In a robot's forearm, a motor on a sliding plate is drawn backwards by an M5 bolt to tighten its toothed belt, and this part is the fixed point that the bolt pulls against. It stands on a flat wall, the datum; the bolt's axis runs parallel to the wall, 13 mm above it, into a thread in the plate's rear edge, which lies 9 mm from this part and moves by up to 3 mm. The belt pulls with about 100 N, a cover lies 30.8 mm above the wall, and the bolt must be turned from the far side. Ten a year are needed, for a closed, dry chamber.

The bolt needs a solid wall to pull on, so this is a plain block, milled from flat C45 steel and blackened.

It is 40 mm wide, 18 thick along the bolt and 26 high, which puts the bolt at half its height. Two M4 screws pass down through the full height into the wall. Their heads end 30 mm above it, 0.8 mm under the cover.

The bolt's hole is 5.5 mm and runs between the two screws, which are 26 mm apart, so 8 mm of steel remains on each side. A 35 mm bolt crosses the 18 mm of block and the 9 mm gap, and has 8 mm left for the plate's thread.

The pull tries to tip the block with 100 × 13 = 1,300 N mm. Over the 9 mm from the screws to its edge that asks 144 N of the two screws together, which is little for M4.

The model, in build123d:

```python
"""Tension block.

The wall is the plane x = -55, and the block rises from it toward -x. The bolt runs along y, with its head at y = 209 and the sliding plate toward -y.
"""

import math
from typing import NamedTuple
from build123d import *

SHEET = 2
CLINCH_HOLE = 5.4  # self-clinching nut M4
PITCH = {3: 0.5, 4: 0.7, 5: 0.8, 6: 1, 8: 1.25, 10: 1.5, 12: 1.75, 14: 2, 16: 2, 20: 1.5}  # M20 is the fine thread of a socket
TAP_DRILL = {3: 2.5, 4: 3.3, 5: 4.2, 6: 5, 8: 6.8, 10: 8.5, 12: 10.2, 14: 12, 16: 14, 20: 18.5}
CLEARANCE = {3: 3.4, 4: 4.5, 5: 5.5, 6: 6.6, 8: 9, 10: 11, 12: 13.5, 14: 15.5, 16: 18}
COUNTERBORE = {3: 6, 4: 7.5, 5: 10, 6: 11, 8: 15, 10: 18, 12: 20, 14: 24, 16: 26}
DRILL_POINT = 140
SIDE_X = 55
WRIST_MOTOR_X = -72
SLIDE_T = 9
TENSION_Y, TENSION_W, TENSION_X = (191, 209), 40, -68
X = Vector(1, 0, 0)
Y = Vector(0, 1, 0)


def polar(r, angle):
    return r * math.cos(math.radians(angle)), r * math.sin(math.radians(angle))


def bolts(pcd, count, start=0):
    return [polar(pcd / 2, start + 360 * k / count) for k in range(count)]


def rect(u0, u1, v0, v1, r=0):
    return [(u0, v0, r), (u1, v0, r), (u1, v1, r), (u0, v1, r)]


def roundings(corners):
    """Start, middle and end of the arc at each corner (u, v, radius) of a closed outline."""
    points, arcs = [Vector(*c[:2]) for c in corners], []
    for k, (point, corner) in enumerate(zip(points, corners)):
        r = corner[2] if len(corner) > 2 else 0
        a, b = (points[k - 1] - point).normalized(), (points[(k + 1) % len(points)] - point).normalized()
        half = math.radians(a.get_angle(b)) / 2
        arcs.append((point + a * (r / math.tan(half)), point + (a + b).normalized() * (r / math.sin(half) - r), point + b * (r / math.tan(half))) if r else (point,) * 3)
    return arcs


def outline(corners):
    """The sketch of a closed outline with rounded corners."""
    arcs = roundings(corners)
    with BuildSketch() as sketch:
        with BuildLine():
            for (start, middle, end), following in zip(arcs, arcs[1:] + arcs[:1]):
                if (end - start).length > 1e-6:
                    ThreePointArc(start, middle, end)
                if (following[0] - end).length > 1e-6:
                    Line(end, following[0])
        make_face()
    return sketch.sketch


def prism(sketch, plane, start, end, taper=0, mode=Mode.ADD, end_r=0):
    """Extrudes a sketch from one offset of a plane to another; with a taper it narrows on the way, and end_r rounds its far end."""
    face = sketch.face()
    block = extrude(face if face.normal_at().Z > 0 else -face, abs(end - start), taper=taper, mode=Mode.PRIVATE).solid()
    if end_r:
        block = block.fillet(end_r, max(block.faces(), key=lambda side: abs(side.center().Z)).edges())
    add(plane.offset(start) * (block if block.center().Z * (end - start) > 0 else block.mirror(Plane.XY)), mode=mode)


class Holes(NamedTuple):
    """Equal holes. kind: drill, tap, ream or bore; out points out of their mouths; sink is a counterbore's depth, or -1 for a countersink."""
    kind: str
    spots: list
    out: Vector
    d: float
    depth: float
    through: bool = False
    screw: int = 0
    sink: float = 0
    lead: float = 0

    def drilled(self):
        """Depth of the drill's full diameter."""
        return self.depth if self.through else self.depth + {"tap": 2.5 * PITCH.get(self.screw, 0), "ream": 1}.get(self.kind, 0)

    def drill_d(self):
        return TAP_DRILL[self.screw] if self.kind == "tap" else self.d - 0.2 * (self.kind == "ream")

    def profile(self):
        r, core = self.d / 2, self.drill_d() / 2
        if self.sink < 0:  # ISO 10642
            mouth = [(1.12 * self.screw + 1.2, 1.2), (r, r - 1.12 * self.screw)]
        elif self.sink:
            mouth = [(COUNTERBORE[self.screw] / 2, 0), (COUNTERBORE[self.screw] / 2, -self.sink), (r, -self.sink)]
        else:
            mouth = [(r + self.lead, 0), (r, -self.lead)] if self.lead else [(r, 0)]
        pointed = not self.through and self.kind != "bore"
        shank = [(core, -self.depth), (core, -self.drilled())] if pointed and core < r else []
        return [(0, mouth[0][1]), *mouth, (r, -self.depth), *shank, (0, -self.drilled() - pointed * core / math.tan(math.radians(DRILL_POINT / 2)))]

    def mouths(self, down=0):
        return [Plane(Vector(spot) - self.out * down, z_dir=self.out).location for spot in self.spots]

    def placed(self, frame):
        """The same holes in the coordinates of the piece that they are mounted on."""
        return self._replace(spots=[(frame * Pos(Vector(spot))).position for spot in self.spots], out=(frame * Pos(self.out)).position - frame.position)

    def tapped(self, depth, gap=0, through=False):
        """The threads that these clearance holes' screws go into."""
        return tapped([Vector(spot) - self.out * (self.depth + gap) for spot in self.spots], self.out, self.screw, depth, through)

    def clinched(self):
        """The holes in the sheet underneath, for these screws' self-clinching nuts."""
        return self.tapped(SHEET, through=True)._replace(kind="drill", d=CLINCH_HOLE)

    def threads(self):
        return [{"male": False, "d": self.screw, "pitch": PITCH[self.screw], "from": list(Vector(spot)), "to": list(Vector(spot) - self.out * self.depth)} for spot in self.spots]


def clear(spots, out, screw, depth, sink=0):
    return Holes("drill", spots, out, CLEARANCE[screw], depth, True, screw, sink)


def tapped(spots, out, screw, depth, through=False):
    return Holes("tap", spots, out, screw, depth, through, screw)


class Pocket(NamedTuple):
    """What a cutter clears between two offsets of a plane. An open one is a face, which the cutter runs off all round."""
    plane: Plane
    corners: list
    top: float
    floor: float
    open: bool = False


def machine(*features):
    for feature in features:
        if isinstance(feature, Pocket):
            prism(outline(feature.corners), feature.plane, feature.top, feature.floor, mode=Mode.SUBTRACT)
        else:
            cutter = revolve(Plane.XZ * outline(feature.profile()), Axis.Z, mode=Mode.PRIVATE)
            with Locations(*feature.mouths()):
                add(cutter, mode=Mode.SUBTRACT)


def sideways(spots, x, y=0, z=0):
    return [(x, y + u, z + v) for u, v in spots]


def frame(origin, z_dir, x_dir):
    return Plane(origin, x_dir=x_dir, z_dir=z_dir).location


SLIDE_X = WRIST_MOTOR_X - SLIDE_T
TENSION_HOLES = clear(sideways(bolts(TENSION_W - 14, 2, 90), SLIDE_X, sum(TENSION_Y) / 2), -X, 4, -SIDE_X - SLIDE_X)
TENSION_BOLT = clear([(TENSION_X, TENSION_Y[1], 0)], Y, 5, TENSION_Y[1] - TENSION_Y[0])
TENSION_EDGE = rect(*TENSION_Y, -TENSION_W / 2, TENSION_W / 2, 2)

with BuildPart() as block:
    prism(outline(TENSION_EDGE), Plane.YZ, -SIDE_X, SLIDE_X)
    machine(TENSION_HOLES, TENSION_BOLT)

result = block.part
```
